A pinion in a welding turntable needs its upper bearing held in line with the gearbox below. Sizes are from the pinion's axis and the top of the steel plate that carries the gearbox. The plate has a 38.1 mm bore on that axis, free for 4.9 mm down, and M5 threads at (10, ±24) mm. The bearing is 32 mm outside and sits from 33.1 to 40.1 mm up; the pinion's teeth below it are 30 mm across. The gear it drives is 117 mm across, centred at (70.5, 0), and fills 16.4 to 31.4 mm. A guard encloses all this: 20.5 mm inside radius round the pinion, widening toward the gear by 38.6 degrees a side, with a lid at 40.9. The bearing's load is about 800 N. The part goes on from above, over the fitted pinion. 300 a year.

Alignment decides the process: spigot, seat and bearing bore are milled in one set-up from 6061 bar. The spigot is 38.06 mm across and 4.3 deep, so the plate's own bore centres the bearing.

The 32 mm bore runs right through, which lets the part drop over the 30 mm pinion. A pocket of 59.8 mm radius about the gear's axis clears the gear by 1.3 mm and opens the bore to it. The pocket stops at 32.7 mm, so a closed ring 7.3 mm high remains round the bearing. At the nose its wall is 3.2 mm, which ends 1.3 mm short of the guard.

The load tips the bracket with 800 × 36.6 mm = 29 N m. Spreading the base to 61 mm gives the far screw a lever of 54.5 mm, so it pulls about 540 N. Counterbores sink both heads below the lid.

The part in FreeCAD (millimetres):

```python
"""Pinion bracket. Holds the bearing above the pinion's teeth. Its spigot shares the drive plate's bore with the gearbox."""

import math

import FreeCAD as App
import Part
from FreeCAD import Vector

CLEARANCE = {3: 3.4, 4: 4.5, 5: 5.5, 6: 6.6, 8: 9, 10: 11}  # holes for metric screws
HOUSING_TOP = 40
WALL = 3.42
CEILING = HOUSING_TOP - WALL
MODULE = 1.5
GEAR_TEETH = 76
PINION_TEETH = 18
CENTRES = MODULE * (GEAR_TEETH + PINION_TEETH) / 2
MOTOR_PILOT = 38.1
GEARBOX_PILOT = MOTOR_PILOT
UPPER = (35, 62, 14)
OUTBOARD = (20, 32, 7)
UPPER_Z = 31
GEAR_Z = UPPER_Z + UPPER[2]
SHIM_T = 2.5
GEAR_HUB = 5.5
GEAR_FACE = 15
GEAR_TOP = GEAR_Z + SHIM_T + GEAR_HUB + GEAR_FACE
BRACKET_R, BRACKET_W, BRACKET_H, BRACKET_SPIGOT = 19.2, 61, 40, 4.3
BRACKET_SCREWS, BRACKET_CBORE = [(10, -24), (10, 24)], (10, 5.5)
BRACKET_GAP = 1.3  # between the bracket and the gear
GUARD_R = 66
NOSE_R = 22
GUARD_ANGLE = math.degrees(math.asin((GUARD_R - NOSE_R) / CENTRES))


def polar(r, angle):
    return Vector(r * math.cos(math.radians(angle)), r * math.sin(math.radians(angle)), 0)


def bracket_outline():
    """The pinion bracket's plan, which follows the guard's nose."""
    slope, r, side, end = math.radians(GUARD_ANGLE), BRACKET_R, BRACKET_W / 2, BRACKET_R
    knee = (side * math.cos(slope) - r) / math.sin(slope)
    points = [
        polar(r, -90 - GUARD_ANGLE),
        Vector(knee, -side, 0),
        Vector(end, -side, 0),
        Vector(end, side, 0),
        Vector(knee, side, 0),
        polar(r, 90 + GUARD_ANGLE),
    ]
    edges = [Part.LineSegment(a, b).toShape() for a, b in zip(points, points[1:])]
    edges.append(Part.Arc(points[-1], Vector(-r, 0, 0), points[0]).toShape())
    return Part.Face(Part.Wire(edges))


BRACKET_SPIGOT_D = GEARBOX_PILOT - 0.04
GEAR_ROOM_R, GEAR_ROOM_H = MODULE * (GEAR_TEETH + 2) / 2 + BRACKET_GAP, GEAR_TOP + BRACKET_GAP - CEILING

bracket = bracket_outline().extrude(Vector(0, 0, BRACKET_H))
corners = [
    e for e in bracket.Edges
    if abs(abs(e.CenterOfMass.y) - BRACKET_W / 2) < 1e-4 and abs(e.CenterOfMass.z - BRACKET_H / 2) < 1e-4
]
bracket = bracket.makeFillet(5, corners)

# Spigot
bottom = Vector(0, 0, -BRACKET_SPIGOT)
bracket = bracket.fuse(Part.makeCylinder(BRACKET_SPIGOT_D / 2, BRACKET_SPIGOT, bottom)).removeSplitter()

# Bearing bore and its lead-in
bracket = bracket.cut(Part.makeCylinder(OUTBOARD[1] / 2, BRACKET_SPIGOT + BRACKET_H + 1, bottom))
bracket = bracket.cut(Part.makeCone(OUTBOARD[1] / 2 + 0.5, OUTBOARD[1] / 2, 0.5, bottom))

# Room for the gear
bracket = bracket.cut(Part.makeCylinder(GEAR_ROOM_R, BRACKET_H, Vector(CENTRES, 0, GEAR_ROOM_H - BRACKET_H)))

# Counterbored screw holes
for x, y in BRACKET_SCREWS:
    bracket = bracket.cut(Part.makeCylinder(CLEARANCE[5] / 2, BRACKET_H + 2, Vector(x, y, -1)))
    bracket = bracket.cut(Part.makeCylinder(BRACKET_CBORE[0] / 2, BRACKET_CBORE[1] + 1, Vector(x, y, BRACKET_H - BRACKET_CBORE[1])))

result = bracket.removeSplitter()
Part.show(result)
```
